Design a fastener that joins three stacked parts of a construction-kit car: a beam at the bottom, a frame above it, and the lug of a servo on top.

- Datum: the joint between beam and frame. The beam reaches 8 mm down, the frame 8 mm up, and the lug from 8 to 16 mm up.
- Each part is 7.9 mm thick and has a 4.9 mm hole at its waist, widening slightly to both faces, with a recess 0.85 mm deep and at least 5.9 mm wide in each face.
- Neither end may stand out of the stack.
- Two fasteners, side by side, hold the servo. When it stalls (0.12 N m), its 24 mm crank pulls it up with 5 N, 55 mm behind them. It then tips on its lug's front edge, 3.9 mm ahead of them, which pulls each fastener up with about 5 × 59 / (2 × 3.9) = 38 N.
- A child pushes it in and pulls it out by hand, many times.
- 10,000 a year.

Hand fitting and repeated use call for a springy, slippery plastic, so the pin is acetal, injection moulded in one piece.

A collar 5.75 mm across and 1.5 mm thick sits in the two facing recesses at the datum. From its middle the pin runs 7.9 mm down and 15.9 mm up, so both tips end just inside the stack. Each end is hollow and slit 6.6 mm deep. Its halves carry a low bead, 5.25 mm across, that springs out into the recess of the last part. The bead has a 27° ramp to enter and a sloped back, so it lets go at a firm pull. With a 45° back I estimate that pull at 25 N. At the long end that would be 13 N short of the 38 N at a stall, and the servo could tip off its pins, so the beads there have backs of 60°. With a friction of 0.2, (tan 60° + 0.2) / (1 - 0.2 tan 60°) is 2.96 against 1.5 at 45°, which raises the hold to about 49 N. A child can still tip the servo off with some 8 N at its rear. But the same backs hold the bare pin in the frame with 49 N too, more than a child's fingers can be counted on to pull by its 8 mm short end, so there the steeper backs miss the pull by hand. The child must push the pin out from above instead, by pressing the upturned frame down on one of the kit's axles, stood on a table. The short end keeps its 45°, as the frame holds the collar down.

The long end isn't slit near the collar and can't spring there. At full size it would jam, so I relieve it to 4.8 mm and leave two ridges at 4.98 mm for friction.

CAD program (FreeCAD, mm):

```python
"""Long pin."""

import math

import FreeCAD as App
import Part
from FreeCAD import Vector

GRID = 8
THICK = 7.9
HOLE = 4.9
SINK = 0.85
DRAFT = 0.6
PIN_D = 4.98
PIN_BORE = 3.0
COLLAR_D, COLLAR, SLIT, SLIT_DEEP = 5.75, 0.75, 1.2, 6.6
SHANK_D, RIDGE = 4.8, 1.6  # where a long pin isn't slit it is free in the hole but for two friction ridges, so it springs oval
LIP_D, LIP_WIDE, LIP_RAMP, LIP_BACK = 5.25, 2.4, 27, 45  # a low bead bends each half 0.2 (1.3 % strain): about 15 N in, 25 N out
LONG_BACK = 60  # the long end's beads hold the servo against 38 N at a stall: about 49 N out


def slope(height, degrees=DRAFT):
    return height * math.tan(math.radians(degrees))


def turned(*points):
    """The solid of revolution about z of a profile of (radius, z) points."""
    corners = [Vector(r, 0, z) for r, z in points]
    profile = Part.Face(Part.makePolygon(corners + corners[:1]))
    return profile.revolve(Vector(0, 0, 0), Vector(0, 0, 1), 360)


def centred_box(x, y, z):
    return Part.makeBox(x, y, z, Vector(-x / 2, -y / 2, -z / 2))


def lips(inside, lean=LIP_BACK):
    """The two beads under a pin's tip at z = 0: a ramp leads in, and a sloped back, just behind the hole's edge, lets go at a pull."""
    crest, edge = LIP_D / 2, HOLE / 2 + slope(THICK / 2 - SINK)
    back = lambda r: (r, 0.08 - SINK + (r - edge) / math.tan(math.radians(lean)))
    ramp = back(crest)[1] + 0.08
    beads = turned(back(inside), back(crest), (crest, ramp), (crest + slope(ramp, LIP_RAMP), 0), (inside, 0))
    return beads.common(centred_box(LIP_WIDE, LIP_D + 1, GRID))


def shank_relief(top):
    """What a long pin lacks beside its two ridges, from its collar up to the slit, where a ramp leads back to the full size."""
    room = turned((SHANK_D / 2, COLLAR), (LIP_D / 2, COLLAR), (LIP_D / 2, top + SLIT), (SHANK_D / 2, top))
    return room.cut(centred_box(RIDGE, LIP_D + 1, 4 * top))


def slit(tip):
    """The round-ended slot across a pin's tip, along x."""
    x, r = -LIP_D, SLIT / 2
    low, high = tip - SLIT_DEEP + r, tip + SLIT
    end = Part.Arc(Vector(x, -r, low), Vector(x, 0, low - r), Vector(x, r, low)).toShape()
    sides = Part.makePolygon([Vector(x, r, low), Vector(x, r, high), Vector(x, -r, high), Vector(x, -r, low)])
    return Part.Face(Part.Wire([end] + sides.Edges)).extrude(Vector(2 * LIP_D, 0, 0))


def pin_end(modules=1, d=PIN_D, lean=LIP_BACK):
    """One end of a snap pin, along z from the middle of its collar: hollow, slit, with a lip on each half."""
    tip = modules * GRID - 0.1
    bore = lambda z: (PIN_BORE / 2 - slope(tip - z), z)
    end = turned(bore(0), (COLLAR_D / 2, 0), (COLLAR_D / 2, COLLAR), (d / 2, COLLAR), (d / 2, tip - 0.35), (d / 2 - 0.35, tip), bore(tip))
    if modules > 1:
        end = end.cut(shank_relief(tip - SLIT_DEEP + SLIT))
    end = end.fuse(lips(d / 2 - 0.5, lean).translated(Vector(0, 0, tip))).removeSplitter()
    return end.cut(slit(tip))


modules = 2
d = PIN_D

long_end = pin_end(modules, d, LONG_BACK)
short_end = pin_end(1, d).rotated(Vector(0, 0, 0), Vector(1, 0, 0), 180)

result = long_end.fuse(short_end).removeSplitter()
Part.show(result)
```
